- The part is the innermost layer of a small soft robot's body, a sheet that stands as an arch on its two ends. This layer alone must hold the arch in shape, with no form, clip or frame left in the robot.
- Its whole convex face joins the rest of the wall: 0.55 mm of silicone at 0.4 MPa, 9.8 mm wide. Once arched, that wall has an inner radius of 4.65 mm and spans 184°.
- The wall is built flat, because the bench machines can't work on curved surfaces.
- Two feet are glued to the concave face at one end of the arch.
- The arch carries a 0.18 g robot and a 0.1 g load. It flexes from 30° closed to 45° spread, at up to 25 Hz.
- The surface may reach 60 °C.
- 30 are needed a year, without hard tooling.

The wall is made flat but must end up curved, so this layer has to store the curl. I make it of the same 0.4 MPa silicone, blade-coated 0.25 mm thick, and stretch it 14% along the arch, with its width held so that it can't draw in, before the next layer cures on it. Released, it shortens and bends the whole 0.8 mm wall.

The linear estimate of curvature is 12 × 0.14 × 0.25 × 0.275 / 0.8³ = 0.23 per mm, a radius of 4.4 mm. At this strain the real curl should be a little wider, near the 4.8 mm mean radius that the neighbours ask for. A curved mould would give the shape too, but costs tooling and leaves no flat face to work on.

Curing layer on layer leaves no glue line to peel at 25 Hz. The outline is laser-cut together with the rest of the wall, so the edges match: 9.8 mm wide, 184° of arc, with a 4.4 mm bore. The sheet has no holes or steps.

The model, in OpenSCAD:

```openscad
// Inner layer. The stretched layer. It stays in tension, and so keeps the arch curled.

$fn = 96;

WIDTH = 9.8;
BORE_R = 4.4;
HALF_ARC = 92;
INNER_T = 0.25;
radius = BORE_R;
thickness = INNER_T;

module sheet() {
    rotate([0, 90, 0])
        rotate([0, 0, 180 - HALF_ARC])
            rotate_extrude(angle = 2 * HALF_ARC)
                translate([radius, -WIDTH / 2])
                    square([thickness, WIDTH]);
}

sheet();
```
